- The fixed half of an ankle hinge on a leg frame: it holds the bearing, the return spring and the end stops.
- Datum: hinge axis at the leg's middle; x back, y up, z outward.
- Bearing 608 (8 × 22 × 7), inner face at z = 64.5.
- A 4 mm foot plate swings at z = 59 to 63. At rest its two stop horns have faces at -30 and +44 degrees from x, reaching 24.5 and 30.5 mm radius. Travel: heel 30 degrees up from rest, 20 down.
- Return spring round the bearing: 2 mm wire, 27.8 mm mean diameter, z = 63.3 to 71.1, with one straight end pointing away from the hinge axis, its middle line from (14.1, 9.8) to (17.6, 13.4) at z = 70.1.
- A nylon strut starts at y = 19. Its socket is 5.3 mm wide from z = 54.85 and reaches y = 36.15, with 5 mm pins at (25, 28) and (43, 28). The joint is glued as well as pinned.
- Stumble: 30 N m against either stop.
- Nothing beyond z = 85. Light rain. 120 a year.

At about 21 mm radius, 30 N m puts 1.4 kN on the stop. Printed nylon would not hold that beside a bearing seat, so the knuckle is 7075-T6, milled from bar in two set-ups and anodised with its seats masked.

The stop is one tooth from 0 to 24 degrees. The horn at -30 meets it after 30 degrees, and the one at +44 after 20. The rest of a 31 mm radius rebate is cleared for the plate.

The bearing goes in from outside against a 1 mm shoulder. The spring lies round it in a groove from 12.2 to 15.5 mm radius, so the two share the same width and the knuckle ends at z = 73. This leaves a 1.2 mm wall between bearing and groove. A slot beside the groove takes the spring's straight end.

A 5 mm tang is glued into the strut, with 0.15 mm for the glue on each side; its pin holes are 0.02 mm under size, so the pins press into metal. The glue is needed: on the pins alone, 18 mm apart, 30 N m would put 1.7 kN on each. With 6.7 mm of each pin's length in the nylon, that is 50 MPa, about its yield.

The model, in CadQuery:

```python
"""Left knuckle. The strut's metal foot, which carries the bearing, the spring and the stop tooth. x back, y up, z outward from the leg's middle."""

import math
import cadquery as cq

SIDES = (-1, 1)  # left, right
LEAD_IN = 0.3
TIGHT = 0.02  # the seats of the bearing and the pins are so much under size
PLATE_INSIDE, PLATE_T = 59, 4
PLATE_OUTSIDE = PLATE_INSIDE + PLATE_T
PIVOT_BEARING = (8, 22, 7)  # 608
SPACER = (8.1, 12.4, 1.5)  # the pivot screw clamps inner ring, spacer and foot plate together
BEARING_Y, BEARING_SHOULDER = PLATE_OUTSIDE + SPACER[2], 19.5
CHEEK_INSIDE, CHEEK_OUTSIDE, CHEEK_RADIUS, CHEEK_CHAMFER = 63.5, 73, 16.5, 1
KNUCKLE_INSIDE, KNUCKLE_LEAN, SEAM = 55, 38, 19  # the knuckle rises at this angle to its level seam with the strut
KNUCKLE_BEVEL = (8, 4)  # the broad bevel starts so far along the lower edge, and widens by so many degrees
SEAM_FRONT, SEAM_REAR = [(SEAM * math.cos(math.radians(KNUCKLE_LEAN)) + s * CHEEK_RADIUS) / math.sin(math.radians(KNUCKLE_LEAN)) for s in SIDES]
REBATE, TOOTH_ROOT, TOOTH, TOOTH_FILLET = 31, 18.5, 24, 2  # the foot plate swings inside this radius; radius and degrees of the stop tooth
TANG_T = 5
TANG_OUTLINE = [(8, SEAM, 0), (8, SEAM - 2, 0), (48, SEAM - 2, 0), (48, SEAM, 0), (42, SEAM, 2.2), (55, 32, 2), (51, 36, 2), (25, 36, 4)]  # x, y, radius
TANG_PIN = (5, 12)
TANG_PINS = [(25, 28), (43, 28)]
SPRING_WIRE = 2
SPRING_RADIUS = 13.9
SPRING_START = 45
SPRING_BEND = 3
SPRING_HEEL = 5
SPRING_ROOM = (12.2, 15.5)
SPRING_FLOOR = 71.4


def polar(radius, degrees):
    return radius * math.cos(math.radians(degrees)), radius * math.sin(math.radians(degrees))


PIVOT_BORE = PIVOT_BEARING[1] - TIGHT


def tang():
    """The tongue that is pinned to the strut."""
    body = (
        cq.Workplane("XY", origin=(0, 0, KNUCKLE_INSIDE))
        .polyline([(x, y) for x, y, _ in TANG_OUTLINE])
        .close()
        .pushPoints(TANG_PINS)
        .circle((TANG_PIN[0] - TIGHT) / 2)
        .extrude(TANG_T)
    )
    for x, y, radius in TANG_OUTLINE:
        if radius:
            corner = cq.selectors.NearestToPointSelector((x, y, KNUCKLE_INSIDE + TANG_T / 2))
            body = body.edges(corner).fillet(radius)
    return body


def swing_room():
    """What the foot plate's head sweeps: all of the rebate but the tooth."""
    height = CHEEK_INSIDE - PLATE_INSIDE
    corner = (*polar(REBATE, TOOTH), PLATE_INSIDE + height / 2)
    return (
        cq.Workplane("XY", origin=(0, 0, PLATE_INSIDE))
        .moveTo(TOOTH_ROOT, 0)
        .lineTo(REBATE, 0)
        .threePointArc(polar(REBATE, TOOTH / 2 + 180), polar(REBATE, TOOTH))
        .lineTo(*polar(TOOTH_ROOT, TOOTH))
        .close()
        .extrude(height)
        .edges(cq.selectors.NearestToPointSelector(corner))
        .fillet(TOOTH_FILLET)
    )


def spring_room():
    """A ring for the coils, and a slot on whose wall the spring's straight end bears."""
    width, wall = SPRING_ROOM[1] - SPRING_ROOM[0], SPRING_BEND - SPRING_WIRE / 2
    height = SPRING_FLOOR - CHEEK_INSIDE
    base = cq.Workplane("XY", origin=(0, 0, CHEEK_INSIDE))
    slot = (
        base.pushPoints([(SPRING_RADIUS + (SPRING_BEND + SPRING_HEEL) / 2, -wall - width / 2)])
        .slot2D(SPRING_BEND + SPRING_HEEL + width, width)
        .extrude(height)
        .rotate((0, 0, 0), (0, 0, 1), SPRING_START)
    )
    corner_angle = SPRING_START - math.degrees(math.asin(wall / SPRING_ROOM[1]))
    corner = (*polar(SPRING_ROOM[1], corner_angle), CHEEK_INSIDE + height / 2)
    return (
        base.circle(SPRING_ROOM[1])
        .extrude(height)
        .union(slot)
        .cut(base.circle(SPRING_ROOM[0]).extrude(height))
        .edges(cq.selectors.NearestToPointSelector(corner))
        .fillet(wall + 0.5)
    )


knuckle = (
    cq.Workplane("XY", origin=(0, 0, KNUCKLE_INSIDE))
    .moveTo(SEAM_FRONT, SEAM)
    .lineTo(*polar(CHEEK_RADIUS, KNUCKLE_LEAN + 90))
    .threePointArc(polar(CHEEK_RADIUS, KNUCKLE_LEAN + 180), polar(CHEEK_RADIUS, KNUCKLE_LEAN + 270))
    .lineTo(SEAM_REAR, SEAM)
    .close()
    .extrude(CHEEK_OUTSIDE - KNUCKLE_INSIDE)
    .faces(">Z")
    .edges("not >Y")
    .chamfer(CHEEK_CHAMFER)
)
bevel = (
    cq.Workplane("XY")
    .box(2 * SEAM_REAR, CHEEK_RADIUS, CHEEK_RADIUS, centered=(False, True, False))
    .rotate((0, 0, 0), (1, 0, 0), 45)
    .rotate((0, 0, 0), (0, 0, 1), KNUCKLE_BEVEL[1])
    .translate((KNUCKLE_BEVEL[0], CHEEK_CHAMFER - CHEEK_RADIUS, CHEEK_OUTSIDE))
    .rotate((0, 0, 0), (0, 0, 1), KNUCKLE_LEAN)
)
knuckle = (
    knuckle.cut(bevel)
    .union(tang())
    .cut(cq.Workplane("XY").circle(REBATE).extrude(PLATE_INSIDE))
    .cut(swing_room())
    .cut(spring_room())
)

# 608 bearing against a shoulder
knuckle = (
    knuckle.faces(">Z")
    .workplane(origin=(0, 0, CHEEK_OUTSIDE))
    .cboreHole(BEARING_SHOULDER, PIVOT_BORE, CHEEK_OUTSIDE - BEARING_Y)
    .faces(">Z")
    .edges(cq.selectors.NearestToPointSelector((0, 0, CHEEK_OUTSIDE)))
    .chamfer(LEAD_IN)
)

result = knuckle
```
